A robotic mower's cutting deck hangs on two pairs of steel links, and one tie across each pair must make its two links move as one, so that the deck stays level when a bump lifts one edge. From the tie's middle, the links' inner faces stand at ±35.3 mm; they are 3 mm thick and 20 mm wide, with 8.4 mm holes for the joint. The tie carries 10 N m of torsion between them, and in one of the two pairs it also holds the hooks of two springs, of 1.5 mm wire and up to 30 N each, at ±18 mm; wet grass and fertiliser reach it, and 20,000 are needed a year.

Torsion between two flat links calls for a round bar clamped hard at both ends. I take 16 mm stainless 303, which resists wet grass and turns cleanly, and face it to 70.6 mm. At 10 N m it twists by only about 0.1 degree.

Each end has an M8 thread, 18 mm deep. A screw at 11 kN lets the end face hold about 11,000 × 0.15 × 6 mm = 10 N m by friction. That does no more than equal the load, and friction under the head is the only reserve, so the wide end face matters more than the bar's strength.

Two grooves, 2 mm wide and 14 mm in diameter, keep the springs' hooks in place. They lie where the threads end, so the weakest section is a 14 mm tube with an 8 mm bore, at about 21 MPa. Both ties are alike, and either fits either pair.

The part in build123d (millimetres):

```python
"""Link tie."""

import math
from functools import cache
from build123d import *

LINK_X = 35.3
TIE_HOLE = 18
TIE_D = 16
TIE_SCREW = 8
RELIEF_X, TIE_GROOVE = 18, (TIE_D - 2, 2)


def pin(d, at, z0, z1, draft=0, on=Plane.XY):
    """A cylinder, or a cone that has the diameter d at z0 and narrows toward z1."""
    high = abs(z1 - z0)
    seat = Plane(origin=(*at, z0), x_dir=(1, 0, 0), z_dir=(0, 0, z1 - z0))
    tip = d / 2 - high * math.tan(math.radians(draft))
    return on.location * (Solid.make_cone(d / 2, tip, high, seat) if draft else Solid.make_cylinder(d / 2, high, seat))


def turned(profile):
    """A profile of (radius, z) points, revolved about z."""
    return Solid.revolve(Face(Wire.make_polygon([(r, 0, z) for r, z in profile])), 360, Axis.Z)


def cut(solids):
    add(solids, mode=Mode.SUBTRACT)


@cache
def make_link_tie():
    r = TIE_D / 2
    with BuildPart() as tie:
        add(turned([(0, -LINK_X), (r - 0.5, -LINK_X), (r, 0.5 - LINK_X), (r, LINK_X - 0.5), (r - 0.5, LINK_X), (0, LINK_X)]))
        cut([pin(TIE_SCREW, (0, 0), s * LINK_X, s * (LINK_X - TIE_HOLE)) for s in (1, -1)])
        for s in (1, -1):  # grooves for the springs' hooks
            z0, z1 = (s * RELIEF_X + t * TIE_GROOVE[1] / 2 for t in (-1, 1))
            cut(pin(TIE_D + 2, (0, 0), z0, z1) - pin(TIE_GROOVE[0], (0, 0), z0, z1))
    return tie.part


result = make_link_tie()
```
